The cover closes the housing of a floor robot's right drive wheel against dust and holds its swinging gearcase in its bearings. Take x outward from the robot's centre plane, y rearward from its centre, z from the floor.

The chassis opening has its rim at z 30, from x 89 to 129.5 and y -41 to 53.5; ahead of y -12 it ends at x 111. The tyre, 60 x 16, centres on x 119, y 21, z 30. The case pivots about y -26, z 30 on a 28.4 mm collar (x 83 to 89) and an 8 mm trunnion (x 110 to 115); the chassis holds their lower halves. At rest its top lies at z 50 over the axle, x 89 to 108, and must stop there under 5 N from the wheel; it swings 15 degrees down. Bosses on its inner side sweep y -10 to 13, up to z 54. Posts with shoulders at z 30 and 5.6 mm tips stand at (81, 27.5), (112, 61.5) and (119, -19.5); each takes a 2.9 mm screw with a 9 mm head. The ceiling is at z 64.5. Yearly need: 100,000.

I make this a single ABS hood with 1.8 mm walls, drafted so that it leaves its mould upward. It follows the stepped opening and sits on the rim at z 30.

The roof's outside is at z 63.4, 1.1 mm under the ceiling. Its inside is at 61.6, which leaves the tyre 1.6 mm at the top. The roof slopes down ahead of the wheel and behind it.

Half-round cut-outs in the inner and outer walls close over collar and trunnion with 0.2 mm of play on the diameter. Fitting the cover therefore completes both bearings, with no extra caps.

A rib, 1.85 mm thick at the roof and 1.6 mm at its foot, hangs from the roof over the axle and is cut to the gearcase's outline. It is the upper stop.

A notch in the inner wall, y -13 to 14.3 and up to z 55, lets the case's bosses swing. Three flat ears fit over the posts' tips, and the screws' heads hold them down.

The model, in build123d:

```python
"""Right wheel cover. It is drawn as the left one, at +x, and then mirrored: in the result, outward is -x."""

import functools
import math
from build123d import *

WALL = 1.8
RIB = 1.2
DRAFT = 1.0
DEEP_DRAFT = 0.6
PLAY = 0.2
BOSS = 5.6
BELT = 30.0  # rim of the chassis opening
DECK = 66.5
PINION_TEETH = 12
GEAR_TEETH = 48
MODULES = (0.5, 0.6, 0.7)
SHIFT = 0.3
GEAR_ROOM = 1.0
MOTOR_ROOM = 12.7
SCREW_ROOM = 3.8
WHEEL_R = 30.0
AXLE_Y = 21.0
CASE_X = 89.3  # the motor's face
SWING_L = 47.0
PIVOT_Y = AXLE_Y - SWING_L
WHEEL_CASE_SCREWS = [(-51, 13.5), (-16, 17.5), (-36, -10.5), (21, 5)]
COLLAR_D = 28.4
TRUNNION_D = 8.0
TRUNNION_END = 25.7
WELL_X, WELL_STEP_X, WELL_OUT_X = 88.9, 110.8, 129.5  # wheel opening
WELL_FRONT, WELL_STEP_Y, WELL_REAR = -41.4, -12.3, 53.5
COVER_ROOF = [(58, 42), (36, 63.4), (8, 63.4), (-25, 60), (-47, 38)]
COVER_R = 12.0
COVER_NOTCH = (-13.0, 14.3, 55.0)  # from, to, height
COVER_SCREWS = [(81, 27.5), (112, 61.5), (119, -19.5)]


def tan(angle):
    return math.tan(math.radians(angle))


def polar(r, angle, about=(0, 0)):
    return about[0] + r * math.cos(math.radians(angle)), about[1] + r * math.sin(math.radians(angle))


def bearing(a, b):
    return math.degrees(math.atan2(b[1] - a[1], b[0] - a[0]))


def parallel(points, distance):
    """The polyline that runs at a distance to the left of this one."""
    normals = [Vector(a[1] - b[1], b[0] - a[0]).normalized() for a, b in zip(points, points[1:])]
    shifts = [(m + n) * (distance / (1 + m.dot(n))) for m, n in zip(normals[:1] + normals, normals + normals[-1:])]
    return [(p[0] + s.X, p[1] + s.Y, *p[2:]) for p, s in zip(points, shifts)]


def outline(points):
    """A polygon; a third number in a point rounds that corner."""
    with BuildSketch() as sketch:
        Polygon(*[p[:2] for p in points], align=None)
        for x, y, radius in (p for p in points if len(p) > 2):
            fillet(sketch.vertices().sort_by_distance((x, y, 0))[0], radius)
    return sketch.face()


def rect(w, d, at=(0, 0), r=0):
    with BuildSketch() as sketch:
        with Locations(at):
            RectangleRounded(w, d, r) if r else Rectangle(w, d)
    return sketch.face()


def span(x0, x1, y0, y1, r=0):
    return rect(abs(x1 - x0), abs(y1 - y0), ((x0 + x1) / 2, (y0 + y1) / 2), r)


def belt(circles, grow=0):
    """The outline of a band drawn tight round circles (x, y, radius)."""
    reach = [max(circles, key=lambda c: Vector(c[:2]).dot(Vector(polar(1, a))) + c[2]) for a in range(360)]
    ring = [c for c, before in zip(reach, reach[-1:] + reach) if c != before]
    leave = [bearing(a, b) - math.degrees(math.acos((a[2] - b[2]) / math.dist(a[:2], b[:2]))) for a, b in zip(ring, ring[1:] + ring[:1])]
    with BuildSketch() as sketch:
        with BuildLine():
            for c, after, come, go in zip(ring, ring[1:] + ring[:1], leave[-1:] + leave, leave):
                CenterArc(c[:2], c[2] + grow, come, (go - come) % 360)
                Line(polar(c[2] + grow, go, c), polar(after[2] + grow, go, after))
        make_face()
    return sketch.face()


def tapered(face, z0, z1, draft=DRAFT):
    """The face, laid at z0 and extruded to z1; it narrows by the draft on the way."""
    with BuildPart() as part:
        with BuildSketch():
            add(face)
        extrude(amount=abs(z1 - z0), taper=draft)
    return Pos(0, 0, z0) * (part.solid() if z1 > z0 else part.solid().mirror(Plane.XY))


def cone(at, d, z0, z1, draft=DEEP_DRAFT):
    """A round core or post of diameter d at its tip z1, wider at its root z0."""
    return Pos(*at) * turned([(0, z0), (d / 2 + abs(z1 - z0) * tan(draft), z0), (d / 2, z1), (0, z1)])


def block(at, w, d, z0, z1, r=0, draft=DEEP_DRAFT):
    """A rib or pad of w by d at its tip z1, wider at its root z0."""
    grow = abs(z1 - z0) * tan(draft)
    return tapered(rect(w + 2 * grow, d + 2 * grow, at, r and r + grow), z0, z1, draft)


def turned(points, arc=360, start=0):
    """A profile (radius, height) revolved about z."""
    with BuildPart() as part:
        with BuildSketch(Plane.XZ.rotated((0, 0, start))):
            add(outline(points))
        revolve(axis=Axis.Z, revolution_arc=arc)
    return part.solid()


def along_x(face, x0, x1):
    """A profile (y, z) drawn along x."""
    return Plane.YZ * tapered(face, x0, x1, 0)


def at_height(z, points):
    return Locations(*[(*at, z) for at in points])


def cut(shapes):
    add(shapes, mode=Mode.SUBTRACT)


def wheel_well(grow=0.0):
    r, g = 1.5 + grow, grow
    return outline([
        (WELL_X - g, WELL_FRONT - g, r), (WELL_STEP_X + g, WELL_FRONT - g, r), (WELL_STEP_X + g, WELL_STEP_Y - g, 3 - g),
        (WELL_OUT_X + g, WELL_STEP_Y - g, r), (WELL_OUT_X + g, WELL_REAR + g, r + 2.5), (WELL_X - g, WELL_REAR + g, r),
    ])


def pivot_seats():
    """Half-round seats of the gearcase's collar and trunnion, in chassis and wheel cover."""
    seats = ((COLLAR_D + PLAY, WELL_X - 4, WELL_X + 1), (TRUNNION_D + PLAY, WELL_STEP_X - 1, CASE_X + TRUNNION_END + 0.6))
    return [Plane.YZ * cone((PIVOT_Y, WHEEL_R), d, x0, x1, 0) for d, x0, x1 in seats]


def tip_radius(module, teeth):
    return module * (teeth / 2 + 1 + (SHIFT if teeth == PINION_TEETH else -SHIFT))


def centres(stage, teeth=GEAR_TEETH):
    return MODULES[stage] * (PINION_TEETH + teeth) / 2


def wheel_train():
    """Places of the output, second gear, first gear and motor."""
    second, motor = (-centres(2), 0), (-SWING_L, 0)
    a, b, c = centres(1), centres(0), SWING_L - centres(2)
    return (0, 0), second, polar(a, 180 - math.degrees(math.acos((a * a + c * c - b * b) / (2 * a * c))), second), motor


WHEEL_BOX = (wheel_train(), GEAR_TEETH, WHEEL_CASE_SCREWS)


def case_outline(gearbox, grow=0.0):
    train, teeth, screws = gearbox
    rooms = [tip_radius(m, z) + GEAR_ROOM for m, z in zip(reversed(MODULES), (teeth, GEAR_TEETH, GEAR_TEETH))] + [MOTOR_ROOM]
    return belt([(*at, r) for at, r in zip(train, rooms)] + [(*at, SCREW_ROOM) for at in screws], grow)


def cover_form(inset=0.0):
    roof = parallel([(y, z, COVER_R - inset) for y, z in COVER_ROOF], inset)
    side = outline([(roof[0][0], BELT - 1), roof[0][:2], *roof[1:-1], roof[-1][:2], (roof[-1][0], BELT - 1)])
    return tapered(wheel_well(WALL + 2 * PLAY - inset), BELT, DECK, DEEP_DRAFT) & along_x(side, WELL_X - 5, WELL_OUT_X + 5)


def cover_notch():
    y0, y1, top = COVER_NOTCH
    return block((WELL_X - 1.5, (y0 + y1) / 2), 5, y1 - y0, BELT - 1, top)


@functools.cache
def make_left_wheel_cover():
    # It keeps dust out, closes the pivot seats and carries the upper stop
    (x0, y0), (x1, y1), (x2, y2) = COVER_SCREWS
    ears = [
        span(x0 - 5, WELL_X, COVER_NOTCH[1] + 0.6, y0 + 5.5, 2),
        span(x1 - 6, x1 + 6, WELL_REAR - 3, y1 + 5, 3),
        span(WELL_STEP_X - 2, x2 + 5, y2 - 5, WELL_STEP_Y + 2, 3),
    ]
    case = Plane.YZ * Pos(AXLE_Y, WHEEL_R) * tapered(case_outline(WHEEL_BOX, WALL), WELL_X - 5, WELL_OUT_X, 0)
    with BuildPart() as part:
        add(cover_form())
        with BuildSketch(Plane.XY.offset(BELT)):
            add(ears)
        extrude(amount=WALL)
        cut(cover_form(WALL))
        add((block((WELL_X + 9, AXLE_Y), 20, RIB + 0.3, DECK, WHEEL_R + 15) & cover_form(WALL / 2)) - case)
        cut([cover_notch(), *pivot_seats()])
        with at_height(BELT, COVER_SCREWS):
            Hole((BOSS + PLAY) / 2, WALL + 1)
    return part.part


piece = make_left_wheel_cover()

with BuildPart() as part:
    add(piece)
    mirror(about=Plane.YZ, mode=Mode.REPLACE)

result = part.part
```
